Two steel tubes of a lifting cart, each 90 × 140 mm with a 4 mm wall and 6 mm outer corner radius, have an open end that must be closed against rain and dirt. One tube stands and leans back by 14°, with its end cut square and facing up; the other lies level with its 140 mm side upright, and its end faces the rear. Air must get out while the tubes are welded and heated for coating, and water must not fill the level one. The part carries no load. Moving parts pass about 10 mm from the standing tube's front upper edge. The cart's boom, 100 mm wide, stays above the front half of that tube's end at every lift and keeps falling rain off it. One design should serve both places: 400 a year.

With no load to carry, the cap only has to weld easily and breathe. It is a flat 2 mm blank of S235, laser-cut, hole included.

At 86 × 136 mm it is 2 mm smaller all round than the tube. It therefore rests on half of the 4 mm wall and leaves the other half as a ledge for the weld. The corners have a 4 mm radius, which follows the tube's 6 mm at that inset.

One 6 mm hole sits 55 mm from the middle, toward a short edge and 8 mm clear of the tube's inner wall. On the level tube the cap is fitted with the hole at the bottom, where it drains all but the last 8 mm. On the leaning tube the hole goes to the front, which is the higher edge and always lies under the boom, so rain doesn't fall into it and water on the cap runs away from it. In both places it lets hot air out.

CAD program (build123d, mm):

```python
"""Post cap."""

import math
from functools import cache
from build123d import *

FLOOR_T = 2
POST = (90, 140, 4)  # both tubes: width, height, wall


def sin(angle):
    return math.sin(math.radians(angle))


def cos(angle):
    return math.cos(math.radians(angle))


def polar(radius, angle, centre=(0, 0)):
    return centre[0] + radius * cos(angle), centre[1] + radius * sin(angle)


def heading(a, b):
    return math.degrees(math.atan2(b[1] - a[1], b[0] - a[0]))


def belt(*corners):
    """An outline drawn anticlockwise round points (x, y) and circles (x, y, r); a negative r is a hollow."""
    wheels = [(c[0], c[1], c[2] if len(c) > 2 else 0) for c in corners]
    runs = []
    for a, b in zip(wheels, wheels[1:] + wheels[:1]):
        out = heading(a, b) - 90 - math.degrees(math.asin((b[2] - a[2]) / math.dist(a[:2], b[:2])))
        runs.append((polar(a[2], out, a), polar(b[2], out, b), out))
    with BuildSketch() as outline:
        with BuildLine():
            for wheel, before, after in zip(wheels, runs[-1:] + runs, runs):
                turn = (after[2] - before[2]) % 360 if wheel[2] > 0 else -((before[2] - after[2]) % 360)
                if wheel[2]:
                    ThreePointArc(before[1], polar(wheel[2], before[2] + turn / 2, wheel), after[0])
                Line(after[0], after[1])
        make_face()
    return outline.sketch


def panel(x0, x1, y0, y1, r=3):
    return belt((x0 + r, y0 + r, r), (x1 - r, y0 + r, r), (x1 - r, y1 - r, r), (x0 + r, y1 - r, r))


def holes(d, *places):
    """Holes right through, along Z."""
    with Locations(*places):
        Hole(d / 2)


@cache
def make_post_cap():
    with BuildPart() as cap:
        extrude(panel(2 - POST[0] / 2, POST[0] / 2 - 2, 2 - POST[1] / 2, POST[1] / 2 - 2, 4), FLOOR_T)
        holes(6, (0, 15 - POST[1] / 2))  # vent and drain
    return cap.part


result = make_post_cap()
```
